Two of these close the front and rear of a square ring that grips a quadcopter's four arms, and they also carry its camera pod. Take the ring's centre at mid-height as datum. The arms are 4 mm thick and stand on edge along the 45 degree diagonals. Two side bars with the same ears and groove close the left and right. From their ears, M3 screws come through each arm at radii 35 and 41 mm, at height 0, and must find their hold here. A 2 mm plate at height 0 reaches 23.04 mm from the centre and must be clamped at its edge. Boards 36 mm square sit inside the ring. The pod's four legs are 6 mm wide, with inner faces 14 mm either side of the middle. Their M3 screws sit 24.5 mm forward or back and 10.25 mm up, and the legs end 4.75 mm up. Each arm lifts with 14 N at radius 107.5 mm. The yearly need is 2,000.

The bar has to hold threads in thin walls, so it is milled from 7075-T6, then tapped and anodised.

Its middle is 4 mm thick and 7.5 mm high, with the inner face at 21.5 mm. An ear at each end turns along the diagonal to radius 45 mm and lies flat on the arm. The lift makes 14 x 69.5 = 973 N mm about the two screws, or 162 N on each over their 6 mm spacing. Half the lift itself adds 7 N on the outer screw, which makes 169 N. This load acts across the screws. The side bars' 3.2 mm holes clear them, so if the clamped faces slip, the tapped ear here takes it all. On 3 mm of an M3 screw's length that is a mean of 169 / (3 x 3) = 18.8 N/mm², which is little for 7075-T6, as it yields at about 500 N/mm². For the clamping pull, the ear's 4 mm of metal gives the screws more than one diameter of thread.

A groove 2.1 mm wide has its floor at 23.0 mm, so the plate's edge is pinched by 0.04 mm as the screws close the ring. Chamfers at the groove's mouth and the ears' ends guide plate and arm in.

Two lugs, 3.3 mm thick and 6 mm wide, rise from the bar with tapped outer faces for the pod's legs. Milling them in one with the bar avoids separate brackets.

CAD program (OpenSCAD, mm):

```openscad
// End bar.

$fn = 96;

M3 = 3;
LEAD_IN = 0.3;
SLIP = 0.1;  // play between two cut faces
ARM_ANGLE = 45;
ARM_T = 4;
ROOT_HOLES = [35, 41];
BAR_IN = 21.5;
BAR_T = 4;
BAR_H = 7.5;
BAR_TOP = 20;
RING_Z = BAR_TOP - BAR_H / 2;  // height above the ground of the ring's middle, where this part has its z = 0; BAR_TOP, LUG_TOP, LEG_Z and LEG_END are heights above the ground too
EAR_FACE = ARM_T / 2;  // from the arm's middle
EAR_BACK = ARM_T / 2 + BAR_T;
EAR_END = 45;
EAR_R = 1;
BAR_BLEND = 5;
BAR_CHAMFER = 0.3;
EAR_LEAD_IN = 0.5;  // for the arm
GROOVE_DEPTH = 1.5;  // alike in all four bars, so that the root screws draw them all onto the centre plate
LUG_T = 3.3;
LUG_W = 6;
LUG_R = 1.5;
LUG_TOP = 29.5;
SQUARE_TOP = 19.5;  // each way from the middle, an end bar's top edges are only tumbled
PLATE_T = 2;
GROOVE_W = PLATE_T + SLIP;  // the anodised bars slide onto the tongues by hand; the grooves' floors clamp the plate
POD_W = 28;  // standard FPV camera body, 28 x 28
LUG_OUT = POD_W / 2;  // the legs lie on the lugs; their spring takes up the tolerance
LEG_Y = BAR_IN + LUG_W / 2;
LEG_Z = LUG_TOP - LUG_W / 2;
LEG_END = 21;

top = LUG_TOP - RING_Z;
overhang = LEG_END - RING_Z;
eps = 0.01;

// A point in the plan, along the front right arm and to its left.
function beside_arm(along, across) = [
    along * cos(ARM_ANGLE) - across * sin(ARM_ANGLE),
    along * sin(ARM_ANGLE) + across * cos(ARM_ANGLE)
];

// The whole of an outline whose right half is given.
function mirrored(points) = concat(
    points, [for (i = [len(points) - 1 : -1 : 0]) [-points[i].x, points[i].y]]);

// The plan of a clamp bar: a straight middle, and an ear along the arm at each end.
function bar_outline() =
    let (blend = [BAR_IN + BAR_T - EAR_BACK * sqrt(2) - BAR_BLEND * tan(ARM_ANGLE / 2),
                  BAR_IN + BAR_T + BAR_BLEND])
    mirrored(concat(
        [[BAR_IN - EAR_FACE * sqrt(2), BAR_IN],
         beside_arm(EAR_END - EAR_LEAD_IN, EAR_FACE),
         beside_arm(EAR_END, EAR_FACE + EAR_LEAD_IN),
         beside_arm(EAR_END, EAR_BACK)],
        [for (a = [ARM_ANGLE : -360 / $fn : 0]) blend + BAR_BLEND * [sin(a), -cos(a)]]));

// The unit normal of the edge from p to q, to its left.
function left_normal(p, q) = [p.y - q.y, q.x - p.x] / norm(q - p);

// An anticlockwise outline with all its edges moved inwards.
function inset(points, distance) =
    let (n = len(points))
    [for (i = [0 : n - 1])
        let (a = left_normal(points[(i + n - 1) % n], points[i]),
             b = left_normal(points[i], points[(i + 1) % n]))
        points[i] + distance * (a + b) / (1 + a * b)];

// A solid through an outline's insets; levels are [z, inset], from the bottom up.
module stacked(outline, levels) {
    n = len(outline);
    last = len(levels) - 1;
    polyhedron(
        points = [for (level = levels, p = inset(outline, level[1])) [p.x, p.y, level[0]]],
        faces = concat(
            [[for (i = [0 : n - 1]) i]],
            [for (k = [0 : last - 1], i = [0 : n - 1])
                let (j = (i + 1) % n, low = k * n, high = low + n)
                each [[low + i, high + i, high + j], [low + i, high + j, low + j]]],
            [[for (i = [n - 1 : -1 : 0]) last * n + i]]));
}

module both_sides() {
    children();
    mirror([1, 0, 0]) children();
}

// An M3 thread with its lead-in; z points out of the metal.
module screw_hole() {
    rotate_extrude()
        polygon([
            [0, -BAR_T - SLIP], [M3 / 2, -BAR_T - SLIP], [M3 / 2, -LEAD_IN],
            [M3 / 2 + LEAD_IN + eps, eps], [0, eps]]);
}

module ear_rounding() {
    rotate([90, 0, ARM_ANGLE])
        linear_extrude(2 * (EAR_BACK + 1), center = true)
            difference() {
                translate([EAR_END - EAR_R, -BAR_H / 2 - eps])
                    square([EAR_R + eps, BAR_H + 2 * eps]);
                offset(r = EAR_R) offset(delta = -EAR_R)
                    square([2 * EAR_END, BAR_H], center = true);
            }
}

module groove() {
    floor_y = BAR_IN + GROOVE_DEPTH;
    mouth = BAR_IN + LEAD_IN;
    flank = [
        [BAR_IN - eps, GROOVE_W / 2 + LEAD_IN + eps],
        [mouth, GROOVE_W / 2],
        [floor_y, GROOVE_W / 2]];
    rotate([90, 0, 90])
        linear_extrude(2 * BAR_IN, center = true)
            polygon(concat(
                [for (p = flank) [p.x, -p.y]],
                [for (i = [2 : -1 : 0]) flank[i]]));
}

// What both kinds of bar share: the chamfered outline, the rounded ears and the centre plate's groove.
module clamp_bar() {
    difference() {
        stacked(bar_outline(), [
            [-BAR_H / 2, BAR_CHAMFER], [-BAR_H / 2 + BAR_CHAMFER, 0],
            [BAR_H / 2 - BAR_CHAMFER, 0], [BAR_H / 2, BAR_CHAMFER]]);
        both_sides() ear_rounding();
        groove();
    }
}

module lug() {
    root = BAR_H / 2 - BAR_CHAMFER;
    translate([LUG_OUT - LUG_T, 0, 0])
        rotate([90, 0, 90])
            linear_extrude(LUG_T) {
                translate([BAR_IN, root])
                    square([BAR_T, overhang - root + LUG_R]);
                hull() {
                    translate([BAR_IN, overhang]) square([LUG_W, LUG_R]);
                    for (y = [BAR_IN + LUG_R, BAR_IN + LUG_W - LUG_R])
                        translate([y, top - LUG_R]) circle(LUG_R);
                }
            }
}

module leg_lead_in() {
    translate([0, BAR_IN + LUG_W + eps, 0])
        rotate([90, 0, 0])
            linear_extrude(LUG_W + 2 * eps)
                polygon([
                    [LUG_OUT + eps, top - LEAD_IN - eps],
                    [LUG_OUT + eps, top + eps],
                    [LUG_OUT - LEAD_IN - eps, top + eps]]);
}

difference() {
    union() {
        clamp_bar();
        // the top edges stay square between the ears, where the lugs bar the chamfer mill
        intersection() {
            stacked(bar_outline(), [[BAR_H / 2 - BAR_CHAMFER, 0], [BAR_H / 2, 0]]);
            cube([2 * SQUARE_TOP, 2 * EAR_END, 2 * BAR_H], center = true);
        }
        both_sides() lug();
    }
    both_sides() {
        // lead-ins for the pod's legs
        leg_lead_in();
        // M3 threads for the root screws and the pod's leg screws
        for (along = ROOT_HOLES)
            rotate([0, 0, ARM_ANGLE])
                translate([along, EAR_FACE, 0])
                    rotate([90, 0, 0]) screw_hole();
        translate([LUG_OUT, LEG_Y, LEG_Z - RING_Z])
            rotate([0, 90, 0]) screw_hole();
    }
}
```
